This shaft takes 270 N m from a wet clutch to a pump whose 3/4 inch, 11-tooth spline enters 28 mm at the front end, the datum. Ball bearings 35 x 17 mm start at 7.2 and 137.8 mm, with 1 mm shims on their inner sides; a 35 mm lip seal runs at 3 mm. A gear on a 40 x 45 x 27 mm needle cage sits at 41 to 68 mm, its thrust bearing starting at 30.5 mm. A 40 mm backing plate starts at 69.3, seven friction discs fill 77.3 to 109.2, and a 40 mm piston and cup end at 130.8 mm. Plate and cup pull apart with 8 kN. A cover gives a 35 mm bore to 163.8 mm, then 14 mm, where 14 bar oil enters for the piston; lubricating oil enters ahead of that step for needles and discs. 4,000 a year.

Torque, clamp load and two oils share one shaft, so I turn it from 16MnCr5 bar, carburise it and grind the journals. Over the pump socket, the 35 mm seat sees about 35 MPa in torsion. The discs slide on a 23-tooth, module 2 spline, 50 mm across. Its root is 41 mm, so the hob runs out over the 39.95 mm journals.

Three snap ring grooves, 37.5 mm across, hold gear, plate and cup. The 8 kN bears on 149 mm² of groove wall: 53 MPa. Behind the broached socket a 20.5 mm recess gives the chips room.

Clutch oil enters a 5 mm central drilling from the 14 mm tail and leaves by a 3 mm cross hole between two O-ring grooves. An 8 mm drilling, 11.4 mm off-centre, feeds seven 1.5 mm jets: one under the needles, six in a gap of the spline. These crossings lie up to 107 mm deep, so the burrs are removed thermally before carburising.

The model, in CadQuery:

```python
"""Output shaft, its z along the axis towards the rear; the front end, from which the brief measures, lies at z = -52.8."""

from math import acos, cos, hypot, pi, radians, sin, sqrt, tan
import cadquery as cq

BACKLASH = 0.1  # taken off the thickness of each spline tooth
GALLERY_Z = (108, 111)
BALL_BORE = 35
BALL_WIDTH = 17
BALL_Z = (-45.6, 85)
BALL_GRIP = 0.02
SHIM = 1
TRACK_D = 34.85
TAIL_RING_WALL, TAIL_RING_WIDTH = 1.5, 2  # PTFE ring of the rotary clutch feed
GROOVE_WIDTH = 3.3
SLIDING_DEPTH = 2.15
SHAFT_Z, JOURNAL, TAIL_D, PLAY = (-52.8, 116.5), 40, 14, 0.05  # the shaft's two ends, nominal diameters of journals and tail, running play
SOCKET_TEETH, SOCKET_MODULE, SOCKET_MAJOR, SOCKET_MINOR, SOCKET_END = 11, 25.4 / 16, 19.3, 16, -24.4  # SAE 3/4 in 11-tooth spline
CHIP_ROOM_D, CHIP_ROOM = 20.5, 4
SPLINE_MODULE, SPLINE_TEETH, SPLINE_Z = 2, 23, (24.7, 56.5)
CIRCLIP, CIRCLIP_GROOVE, CIRCLIP_Z = 2.5, (37.5, 2.65), (-24.8, 16.5, 78)  # DIN 471 heavy: for gear, backing plate and cup
HUB_Z = (-12.2, 15.2)
BACKING_Z = (CIRCLIP_Z[1], 24.5)
DISCS, CORE, FACING, SPACER, GAP = 7, 1.5, 0.5, 2, 0.2
DISC_PITCH = CORE + 2 * FACING + SPACER + 2 * GAP
DISC_Z = [BACKING_Z[1] + k * DISC_PITCH for k in range(DISCS)]
SHAFT_RINGS = (63, 73)
TAIL_RING = 113.7
OIL_D, CROSS_D, CROSS_Z = 5, 3, 69  # pressure to the piston
LUBE_D, LUBE_OFFSET, JET_D = 8, 11.4, 1.5  # lubricating drilling, with a jet under the needles and under each spacer disc
JETS_Z = [sum(HUB_Z) / 2] + [z - GAP - SPACER / 2 for z in DISC_Z[1:]]


def outline(points):
    """The (radius, z) corners of a turned outline, with its chamfers cut."""
    corners, out = [cq.Vector(p[0] / 2, p[1]) for p in points], []
    for k, (p, c) in enumerate(zip(points, corners)):
        beside = corners[k - 1], corners[(k + 1) % len(points)]
        out += [c + (b - c).normalized() * p[2] for b in beside] if len(p) > 2 else [c]
    return [(v.x, v.y) for v in out]


def turned(points, grooves=()):
    """A solid of revolution; grooves are (diameter, other diameter, middle z, width)."""
    body = cq.Workplane("XZ").polyline(outline(points)).close().revolve(360, (0, 0, 0), (0, 1, 0))
    for d, other, z, width in grooves:
        ring = cq.Workplane("XZ").moveTo((d + other) / 4, z).rect(abs(d - other) / 2, width)
        body = body.cut(ring.revolve(360, (0, 0, 0), (0, 1, 0)))
    return body


def polar(r, angle):
    return r * cos(angle), r * sin(angle)


def flanks(module, count, root, tip, thin, pressure=20, blend=0):
    """The involute flanks of all teeth in turn, each a list of points; the first tooth lies on +x."""
    pitch = module * count / 2
    angle = radians(pressure)
    base, involute = pitch * cos(angle), lambda a: tan(a) - a
    flare = lambda r: (blend - sqrt(abs(blend**2 - max(root + blend - r, 0) ** 2))) / r
    half = lambda r: pi / 2 / count - thin / 2 / pitch + involute(angle) - involute(acos(min(base / r, 1))) + flare(r)
    radii = [root + (tip - root) * (k / 9) ** (2 if blend else 1) for k in range(10)]
    return [[polar(r, 2 * pi * n / count - side * half(r)) for r in radii[::side]] for n in range(count) for side in (1, -1)]


def toothed(plane, sides):
    """Draws the toothed outline on a workplane."""
    for side, following in zip(sides, sides[1:] + sides[:1]):
        (x0, y0), (x1, y1) = side[-1], following[0]
        scale = hypot(x0, y0) / hypot(x0 + x1, y0 + y1)
        plane = plane.spline(side).threePointArc(((x0 + x1) * scale, (y0 + y1) * scale), (x1, y1))
    return plane.wire()


BEARING_BACK = BALL_Z[1] + BALL_WIDTH
BALL_SEAT, RUNNING, SPLINE_D = BALL_BORE + BALL_GRIP, JOURNAL - PLAY, SPLINE_MODULE * (SPLINE_TEETH + 2)
SHOULDERS, TAIL = (BALL_Z[0] + BALL_WIDTH + SHIM, BALL_Z[1] - SHIM), TAIL_D - 3 * PLAY
SHAFT_OUTSIDE = [(TRACK_D, SHAFT_Z[0], 1), (TRACK_D, BALL_Z[0] - 1), (BALL_SEAT, BALL_Z[0]), (BALL_SEAT, SHOULDERS[0]), (RUNNING, SHOULDERS[0], 0.3), (RUNNING, SPLINE_Z[0]),
                 (SPLINE_D, SPLINE_Z[0], 0.3), (SPLINE_D, SPLINE_Z[1], 0.5), (RUNNING, SPLINE_Z[1]), (RUNNING, SHOULDERS[1], 0.3), (BALL_SEAT, SHOULDERS[1]), (BALL_SEAT, BEARING_BACK),
                 (TRACK_D, BEARING_BACK + 1), (TRACK_D, GALLERY_Z[0], 0.5), (TAIL, GALLERY_Z[0]), (TAIL, SHAFT_Z[1], 0.5)]
SOCKET_MOUTH = [(SOCKET_MAJOR + 0.7, SHAFT_Z[0]), (SOCKET_MINOR, SHAFT_Z[0] + 3.5)]
SOCKET_DRILL, SOCKET_FLOOR, OIL_END, LUBE_END = SOCKET_MINOR - 0.5, SOCKET_END + CHIP_ROOM + 2, CROSS_Z - CROSS_D, JETS_Z[0] - JET_D
CIRCLIP_GROOVES = [(JOURNAL, CIRCLIP_GROOVE[0], z + CIRCLIP / 2 + way * (CIRCLIP_GROOVE[1] - CIRCLIP) / 2, CIRCLIP_GROOVE[1]) for z, way in zip(CIRCLIP_Z, (1, 1, -1))]
TAIL_GROOVE = (TAIL_D, TAIL_D - 2 * TAIL_RING_WALL - 0.4, TAIL_RING, TAIL_RING_WIDTH + 2 * PLAY)
SHAFT_GROOVES = CIRCLIP_GROOVES + [(JOURNAL, JOURNAL - 2 * SLIDING_DEPTH, z, GROOVE_WIDTH) for z in SHAFT_RINGS] + [TAIL_GROOVE]
CHIP_GROOVE = (SOCKET_DRILL, CHIP_ROOM_D, SOCKET_END + CHIP_ROOM / 2, CHIP_ROOM)
SOCKET = flanks(SOCKET_MODULE, SOCKET_TEETH, SOCKET_MINOR / 2 - 0.1, SOCKET_MAJOR / 2, -0.06, pressure=30)
SPLINE = flanks(SPLINE_MODULE, SPLINE_TEETH, SPLINE_D / 2 - 2.25 * SPLINE_MODULE, SPLINE_D / 2 + 0.2, BACKLASH, blend=0.35 * SPLINE_MODULE)

# All crossings of the oil ways are free of burrs: thermal deburring and flushing before carburising
oil = [(OIL_D, SHAFT_Z[1]), (OIL_D, OIL_END), (0, OIL_END - 0.18 * OIL_D)]
socket = [(0, SOCKET_FLOOR), (SOCKET_DRILL, SOCKET_FLOOR), (SOCKET_DRILL, SOCKET_END + 1), (SOCKET_MINOR, SOCKET_END + 1), *SOCKET_MOUTH[::-1]]
part = turned(socket + SHAFT_OUTSIDE + oil, [*SHAFT_GROOVES, CHIP_GROOVE])

# What the hob takes out of the blank
blank = cq.Workplane("XY", origin=(0, 0, SPLINE_Z[0])).circle(SPLINE_D / 2 + 1)
part = part.cut(toothed(blank, SPLINE).extrude(SPLINE_Z[1] - SPLINE_Z[0]))

mouth = cq.Workplane("XY", origin=(0, 0, SHAFT_Z[0]))
part = part.cut(toothed(mouth, SOCKET).extrude(SOCKET_END - SHAFT_Z[0]))

cross = cq.Workplane("XZ", origin=(0, 0, CROSS_Z)).circle(CROSS_D / 2).extrude(JOURNAL / 2 + 1, both=True)
part = part.cut(cross)

lube = turned([(0, LUBE_END - 0.3 * LUBE_D), (LUBE_D, LUBE_END), (LUBE_D, GALLERY_Z[0]), (0, GALLERY_Z[0])])
part = part.cut(lube.translate((-LUBE_OFFSET, 0, 0)))

jets = (
    cq.Workplane("YZ", origin=(-LUBE_OFFSET, 0, 0))
    .pushPoints([(0, z) for z in JETS_Z])  # in a gap of the spline
    .circle(JET_D / 2)
    .extrude(-JOURNAL / 2)
)
part = part.cut(jets)

result = part
```
